The barrel of a diffusion pump condenses hot oil vapour and must be water cooled. Design the cooling run between two fittings. Heights are below the inlet face; angles run counterclockwise seen from below, starting at the side duct.

- Barrel: 197 mm outside.
- Side duct: 81 mm outside, its axis at 365 mm.
- Inlet fitting at −63°, 270 mm; outlet fitting at +97°, 347 mm. Both are 14 mm long, lie along the barrel's tangent 103.4 mm from its axis, and take 8 mm tube 6 mm deep.
- At +45° a flat bar, reaching down from 326 mm with its back 106.75 mm from the axis, must be joined to the run so that heat passes.
- Water: 1.2 L/min at up to 4 bar.
- 400 pumps a year, one run each.

Soft copper tube conducts well, brazes to stainless and can be drawn tight round the barrel. I use the fittings' 8 mm size with a 0.8 mm wall; 4 bar stresses it by only about 2 MPa.

From fitting to fitting the tube makes 4.4 turns at 17.5 mm pitch. Its centre line lies 102.6 mm from the axis, which leaves 0.12 mm for braze at the barrel and about as much at the bar.

The duct's upper edge is at 324.5 mm, and an even winding would run the last two turns into it. So the last three turns rise there by 7, 15.5 and 24 mm, spread over 60° to each side. The last one clears the duct by about 1 mm, and the three stay 1 mm apart.

Both ends leave the winding through 24 mm bends and finish straight, to enter their sockets squarely.

The model, in CadQuery:

```python
"""Barrel coil, drawn upside down: z is the depth below the inlet face, and the side duct lies at 180 degrees.

It is the end of a longer winding, from whose start nearer the inlet the turns are counted.
"""

import cadquery as cq
from math import atan2, ceil, cos, degrees, pi, radians, sin, sqrt, tan

INLET_T = 19
INLET_SOCKET = 9
BODY_R, BULGE_R, WALL = 98.5, 129, 2
BULGE_NECK = 24
BULGE_CONE = 78
BULGE_RIM = 26
BULGE_H = BULGE_NECK + BULGE_CONE + BULGE_RIM
BULGE_SLOPE = atan2(BULGE_R - BODY_R, BULGE_CONE)
BULGE_Z = INLET_T - INLET_SOCKET
COIL_D = 8
PIPE_WALL = 0.8
BRAZE_GAP = 0.12
COIL_Z, COIL_AZ, COIL_PITCH, COIL_BEND = 51.5, 297, 17.5, 24  # height and azimuth are those of the whole winding's start
COIL_TURNS, COIL_STEP, COIL_LEAD, REDUCER_AZ = 17, 6, 16, 277
COIL_SWEEP = 360 * COIL_TURNS + REDUCER_AZ - COIL_LEAD - COIL_AZ
COIL_DIPS, DIP_HALF = {14: 7, 15: 15.5, 16: 24}, 60  # the last turns pass the side duct on the inlet's side
COIL_SPLITS = (5.5 * 360, 12.5 * 360)  # where the whole winding is divided, in degrees from its start; this run begins at the second place
COUPLER_D, COUPLER_L = 9.6, 14
TUBE_IN = 6


def facing(azimuth, r, z):
    """A plane that faces away from the pump's axis, with y upward."""
    c, s = cos(radians(azimuth)), sin(radians(azimuth))
    return cq.Plane(origin=(r * c, r * s, z), xDir=(-s, c, 0), normal=(c, s, 0))


class Bend:
    def __init__(self, start, heading, toward, radius, angle, pitch):
        self.start, self.heading, self.toward = start, heading, toward
        self.radius, self.angle, self.pitch = radius, angle, pitch


def pose(bend, share=1):
    """Point, heading and the way to the centre, part way through a bend."""
    heading, toward = bend.heading, bend.toward
    s, c = sin(radians(bend.angle * share)), cos(radians(bend.angle * share))
    rise = heading.cross(toward) * (bend.pitch * bend.angle * share / 360)
    at = bend.start + (heading * s + toward * (1 - c)) * bend.radius + rise
    return at, heading * c + toward * s, toward * c - heading * s


def corner(before, at, after, radius):
    heading, onward = (at - before).normalized(), (after - at).normalized()
    angle, toward = heading.getAngle(onward), (onward - heading * heading.dot(onward)).normalized()
    return Bend(at - heading * (radius * tan(angle / 2)), heading, toward, radius, degrees(angle), 0)


def winding(run):
    """Pairs of tangent arcs along a run of pitched bends, level at both ends."""
    steps = [(b, (k + 1) / ceil(b.angle / 90)) for b in run for k in range(ceil(b.angle / 90))]
    lead_in = (run[0], 6 / run[0].angle)
    lead_out = (run[-1], 1 - min(6 / run[-1].angle, 0.5))
    steps = [lead_in, *steps[:-1], lead_out, steps[-1]]
    slopes = [b.pitch / (2 * pi * b.radius) for b, _ in steps]
    arcs = []
    a, way_a = run[0].start, run[0].heading
    for step, slope in zip(steps, [(s + t) / 2 for s, t in zip(slopes, slopes[1:])] + [0]):
        b, heading, toward = pose(*step)
        way_b = (heading + heading.cross(toward) * slope).normalized()
        chord, along = (b - a).Length, (b - a).dot(way_a + way_b)
        leg = chord**2 / (along + sqrt(along**2 + 2 * (1 - way_a.dot(way_b)) * chord**2))
        joint = (a + b + (way_a - way_b) * leg) * 0.5
        first = cq.Edge.makeTangentArc(a, way_a, joint)
        arcs += [first, cq.Edge.makeTangentArc(joint, first.tangentAt(1), b)]
        a, way_a = b, way_b
    return arcs


def coil_radius(z, d=COIL_D):
    """How far from the axis a tube lies on the body, at a height."""
    lift = d / 2 + BRAZE_GAP
    past_rim = abs(z - BULGE_Z - BULGE_H) - BULGE_RIM - (WALL + lift) * tan(BULGE_SLOPE / 2)
    return max(BULGE_R - max(past_rim, 0) * tan(BULGE_SLOPE), BODY_R) + lift


def coil_height(angle):
    off_foreline = min(abs((COIL_AZ + angle) % 360 - 180) / DIP_HALF, 1)
    return COIL_Z + COIL_PITCH * angle / 360 - COIL_DIPS.get(angle // 360, 0) * cos(radians(90 * off_foreline)) ** 2


def coupler_plane(azimuth, angle):
    """The plane of a fitting, which lies on the barrel along the plane's x."""
    z = coil_height(angle)
    return facing(azimuth, coil_radius(z, COUPLER_D), z)


def meet(start, heading, plane):
    """Where a line crosses a plane."""
    return start + heading * ((plane.origin - start).dot(plane.zDir) / heading.dot(plane.zDir))


def socketed(run, inlet, outlet):
    """The route of a winding, with straight ends that lead into two fittings."""
    end, heading, _ = pose(run[-1])
    onto, off = meet(run[0].start, run[0].heading, inlet), meet(end, heading, outlet)
    first = inlet.toWorldCoords((COUPLER_L / 2 - TUBE_IN, 0, 0))
    last = outlet.toWorldCoords((TUBE_IN - COUPLER_L / 2, 0, 0))
    return first, [corner(first, onto, run[0].start, COIL_BEND)], run, [corner(end, off, last, COIL_BEND)], last


def body_route():
    """From the inlet fitting to the outlet fitting, in quarter turns, or in steps of 6 degrees near the side duct."""
    body = facing(COIL_AZ, coil_radius(COIL_Z), COIL_Z)
    heading = body.xDir
    at, run = (body.origin + heading * (COIL_PITCH * tan(BULGE_SLOPE) / 8), heading, body.zDir * -1), []
    short = 90 - COIL_LEAD, COIL_PITCH * 90 / (90 - COIL_LEAD)
    for quarter in range(ceil(COIL_SWEEP / 90)):
        radius = sum(coil_radius(COIL_Z + (quarter + k) * COIL_PITCH / 4) for k in (-0.5, 1.5)) / 2
        step = COIL_STEP if quarter // 4 in COIL_DIPS and quarter % 4 > 1 else 90
        for angle in range(90 * quarter, min(90 * quarter + 90, COIL_SWEEP), step):
            bend = Bend(*at, radius, step, (coil_height(angle + step) - coil_height(angle)) * 360 / step)
            if angle == COIL_SPLITS[1]:
                run = [Bend(*pose(Bend(*at, radius, COIL_LEAD, 0)), radius, *short)]
            else:
                run.append(bend)
            at = pose(bend)
    inlet = coupler_plane(COIL_AZ + COIL_SPLITS[1], COIL_SPLITS[1])
    return socketed(run, inlet, coupler_plane(REDUCER_AZ, COIL_SWEEP))


d = COIL_D
wall = PIPE_WALL

at, *runs, end = body_route()
edges = []
for run in runs:
    if (run[0].start - at).Length > 0.01:
        edges.append(cq.Edge.makeLine(at, run[0].start))
    at = pose(run[-1])[0]
    edges += winding(run) if run[0].pitch else [cq.Edge.makeTangentArc(run[0].start, run[0].heading, at)]
if (end - at).Length > 0.01:
    edges.append(cq.Edge.makeLine(at, end))
path = cq.Wire.assembleEdges(edges)

mouths = []
for edge, k in ((edges[0], 0), (edges[-1], 1)):
    centre, way = edge.positionAt(k), edge.tangentAt(k)
    outer = cq.Wire.makeCircle(d / 2, centre, way)
    inner = cq.Wire.makeCircle(d / 2 - wall, centre, way)
    mouths.append(cq.Face.makeFromWires(outer, [inner]))

# the tube's outer and inner skins, closed by a ring at each mouth
skins = [
    face
    for rim in mouths[0].Wires()
    for face in cq.Solid.sweep(rim, [], path, makeSolid=False).Faces()
]
result = cq.Workplane(obj=cq.Solid.makeSolid(cq.Shell.makeShell(mouths + skins)))
```
